Job: the soft end of a robot finger, which presses on whatever the hand holds. A knitted sleeve is drawn over it.

The datum is the flat front face of the finger's last bone, where a metal stem comes out.
- Stem: 2.9 mm across, standing out 5.3 mm, with a groove 2 mm across from 1.8 to 3.6 mm.
- Bone: 9 mm wide. Its front face ends 5.7 mm below the stem's axis. From there it slopes back to 10.3 mm below, 3.5 mm behind the face.
- The finger may end at most 8 mm ahead of the face.
- Contact force: up to 7 N, mostly from the palm side.
- It must be replaceable without tools or glue, and stay on when the sleeve is pulled over it.

Nine are needed a year.

A soft pad that yields round the work and can be pulled off by hand suggests silicone. It is pressed in a two-part mould, which the small number still justifies because the shape can't be cut in rubber.

The socket copies the stem: 2.8 mm bore, 5.5 mm deep, with a 2 mm neck that snaps into the groove. It grips the 2.9 mm stem lightly. I estimate 5 N to pull it off, to be tested.

On the palm side a crowned pulp, 7 mm wide, fills the room under the bone's slope and stands 1 mm below its underside. Its edges are rounded by 3 mm. In front it steps up to a square-ended nub that tapers from 7.4 to 5.2 mm and ends 7 mm ahead of the face. That leaves 1.5 mm of silicone over the socket's end.

The work should meet rubber before bone, and on the palm side a pulp flush with the bone would miss this: both would end 10.3 mm below the stem's axis, so a flat thing would touch both at once and the hard bone would take the load. The pulp's underside therefore lies 1 mm lower, 11.3 mm below the axis. Whether 7 N squeezes it flush with the bone depends on the silicone's hardness, and is to be tested.

The model, in CadQuery:

```python
"""Short tip pad.

The origin is on the stem's axis, 11.5 mm behind the bone's front face. X points out of the finger's end, and -Z to the palm side.
The tip link is the finger's last bone, and the plug's stem is the metal stem in it.
"""

import cadquery as cq

LEAD = 0.3  # lead-in chamfer
SLIP = 0.1  # play of a seat that is pushed or cemented in
STRAP_DEPTH = 7
STRAP_LIP = 1.8
WALL_T = 3.5
PAD_D, PAD_END_D, PAD_EDGE, PAD_BORE, PAD_STEM, PAD_NUB, PULP_R = 7.4, 5.2, 1, 2.8, 5.5, 3.8, 3
PAD_NECK_D, PAD_NECK_FROM, PAD_NECK_TO = 2, 1.8, 3.6  # the pad snaps into this groove of its stem
PAD_PROUD = 1  # the pulp stands that far below the bone, so that the work meets rubber first
END_LENGTH, END_ARM = 16, 8.5
SHORT_PAD = 7


def turned(points):
    """A turned piece from its (x, radius) corners."""
    outline = [(points[0][0], 0), *points, (points[-1][0], 0)]
    return cq.Workplane("XY").polyline(outline).close().revolve(360, (0, 0, 0), (1, 0, 0))


BELLY = -END_ARM - STRAP_LIP  # the underside of the bones at a knuckle
SOLE_FROM, TIP_FACE = END_LENGTH / 2, END_LENGTH / 2 + WALL_T
PAD_BED = [(STRAP_DEPTH + 1, BELLY), (TIP_FACE, -PAD_D / 2 - 2)]  # the pad lies on the tip link's slope and front


def pad_bed():
    """The room that the tip link takes in its pad."""
    outline = [(0, BELLY), *PAD_BED, (TIP_FACE, PAD_D), (0, PAD_D)]
    return cq.Workplane("XZ").polyline(outline).close().extrude(PAD_D, both=True)


def pad_socket():
    """The room that the plug's headed stem takes in its pad."""
    steps = [(0, PAD_BORE), (PAD_NECK_FROM, PAD_BORE), (PAD_NECK_FROM + 2 * LEAD, PAD_NECK_D), (PAD_NECK_TO, PAD_NECK_D), (PAD_NECK_TO, PAD_BORE), (PAD_STEM, PAD_BORE)]
    return turned([(TIP_FACE + x, d / 2) for x, d in steps])


length = SHORT_PAD

end = TIP_FACE + length
sole = BELLY - PAD_PROUD

pulp = (
    cq.Workplane("XZ")
    .polyline([(SOLE_FROM, 0), (SOLE_FROM, sole), (end - 2 * PAD_NUB, sole), (end - PAD_NUB, 0)])
    .close()
    .extrude(PAD_D / 2 - 0.2, both=True)
    .edges("|Y").edges("<Z").edges(">X")
    .fillet(PULP_R + 0.5)
    .edges("not |Y")
    .filter(lambda e: e.Center().x > SOLE_FROM + SLIP and e.Center().z < -1)
    .fillet(PULP_R)
)

nub = (
    turned([(TIP_FACE, PAD_D / 2), (end - PAD_NUB, PAD_D / 2), (end, PAD_END_D / 2)])
    .edges("%CIRCLE").edges("not <X")
    .fillet(PAD_EDGE)
)

result = pulp.union(nub).cut(pad_bed()).cut(pad_socket())
```
